This is the left end of a small engine's crankshaft, where it runs in its bearing. It is held in a 1.5 mm crank web with a reamed 2.0 mm hole. Measured from the web's inner face, the bottom of a hardened bearing cup lies 11.25 mm away; the cup is a 60° cone, 1.9 mm deep, with a bottom radius of 0.2 mm, and the shaft needs 0.1 mm of end float in it. Friction has to be as low as can be, without oil, at up to 250 rpm. The normal load is about 0.25 N; a knock on the flywheel adds about 1.7 N across and 3 N along the shaft. Output is 30,000 a year.

Low friction means touching the cup close to the axis, so the stub ends in a point. Its cone is 45°, slimmer than the cup's 60°, and its tip is rounded to R0.3. Only the rounding touches, at a radius of 0.26 mm. As it is larger than the cup's bottom radius, it rests on the flanks and centres itself.

Such a small contact needs a hard surface, so I use 420 stainless, pointed on the lathe, hardened, and ground on tenon, shank and tip.

A tenon of 2.02 mm presses into the web up to a shoulder at 1.5 mm, which fixes the point's place. The overall length is 11.05 mm: the tip would seat 0.1 mm short of the cup's bottom, and the float takes another 0.1 mm. The shank is 2.5 mm. A knock bends the tenon with 1.7 N × 9.55 mm, about 20 MPa.

The part in CadQuery (millimetres):

```python
"""Short stub."""

from math import cos, radians, sin, tan
import cadquery as cq

LEFT_REACH = 13.5
BRACKET_T = 1.5
SHAFT_D, TENON_D = 2.5, 2                   # shafts and crankpins end in tenons; each web is pressed up to a shoulder
WEB_T = 1.5
WEB_GAP = 2.5
CUP_FLANGE_T = 0.9
CUP_DEPTH, CUP_ANGLE, CUP_R = 1.9, 60, 0.2              # conical seat
POINT_ANGLE, POINT_R, END_PLAY = 45, 0.3, 0.2
PIVOT_TRAVEL = 0.5
TIGHT = 0.02
BREAK = 0.2
CUP_L = BRACKET_T + CUP_FLANGE_T
POINT_DEPTH = CUP_DEPTH - (POINT_R - CUP_R) * (1 / sin(radians(CUP_ANGLE / 2)) - 1) - END_PLAY / 2
SHORT_STUB_L = LEFT_REACH - WEB_GAP / 2 - CUP_L - PIVOT_TRAVEL + POINT_DEPTH


def pin(d, length, edge=BREAK):
    return cq.Workplane("XY").circle(d / 2).extrude(length).edges("%CIRCLE").chamfer(edge)


def point_length(d, angle, r):
    return d / 2 / tan(radians(angle / 2)) - r * (1 / sin(radians(angle / 2)) - 1)


def point(d, angle, r):
    """A cone that stands on its tip, which is rounded to r, and widens to d."""
    length = point_length(d, angle, r)
    end = radians(angle / 2)
    middle = radians(45 + angle / 4)
    return (
        cq.Workplane("XZ")
        .moveTo(0, 0)
        .threePointArc(
            (r * cos(middle), r - r * sin(middle)),
            (r * cos(end), r - r * sin(end)),
        )
        .lineTo(d / 2, length)
        .lineTo(0, length)
        .close()
        .revolve(360, (0, 0, 0), (0, 1, 0))
    )


length = SHORT_STUB_L

tip = point(SHAFT_D, POINT_ANGLE, POINT_R)
shaft = (
    cq.Workplane("XY", origin=(0, 0, WEB_T))
    .circle(SHAFT_D / 2)
    .extrude(length - WEB_T - point_length(SHAFT_D, POINT_ANGLE, POINT_R))
)

result = (
    pin(TENON_D + TIGHT, 2 * WEB_T)
    .union(shaft)
    .union(tip.rotate((0, 0, 0), (1, 0, 0), 180).translate((0, 0, length)))
)
```
